Each side of a low warehouse vehicle has an opening through which its drive wheel, 150 in diameter, is changed, and this door closes it. The opening is 229 wide, reaches up to 167.5 above the ground and is open at the bottom, where the body's skirt ends at 28. Behind it, two upright flanges, 22 wide and 182 apart, lie 5 inside the body's outer face; they have M5 threads 99 either side of the middle, at 52 and 154 above the ground. Nothing may stand out past the body's face, and a dealer must open the door with a hand tool. It keeps off dirt and light knocks only. Make 300 a year, to match a painted steel body.

A flat plate is enough, since the flanges behind it give it support along both sides. I use 2 mm DC01, laser-cut and powder coated in the same batch as the body, so the colour matches.

The plate is 226 × 138 with corners of 4. That leaves a gap of 1.5 at the sides and top, which takes up the body's welding tolerance, and the lower edge lines up with the skirt at 28.

Depth decides the rest. On flanges 5 inside the body's face, a 2 mm plate leaves 3, and a low M5 button head needs 2.75. So the screws stay within the vehicle's width without countersinks, which would be too deep for this sheet. Four 5.5 holes match the threads; with four screws out, the 182 between the flanges is free, and the wheel of 150 passes with 16 to spare on each side.

CAD program (OpenSCAD, mm):

```openscad
// Wheel door, drawn lying flat: x from the opening's middle, y up from the ground, z outward from the flanges.

$fn = 96;

eps = 0.01;
clear_5 = 5.5;  // clearance hole
sheet = 2;  // the door's thickness
skirt_z = 28;
guard_y = 113;
door_top = 166;
corner_r = 4;
door_screw_y = guard_y - 14;
door_screw_zs = [52, 154];
door_holes = [for (z = door_screw_zs, j = [-1, 1]) [j * door_screw_y, z]];

module door() {
    difference() {
        linear_extrude(sheet)
            translate([0, (skirt_z + door_top) / 2])
                offset(r = corner_r)
                    square([2 * (guard_y - corner_r), door_top - skirt_z - 2 * corner_r], center = true);
        for (p = door_holes)
            translate([p[0], p[1], -eps])
                cylinder(h = sheet + 2 * eps, d = clear_5);
    }
}

door();
```
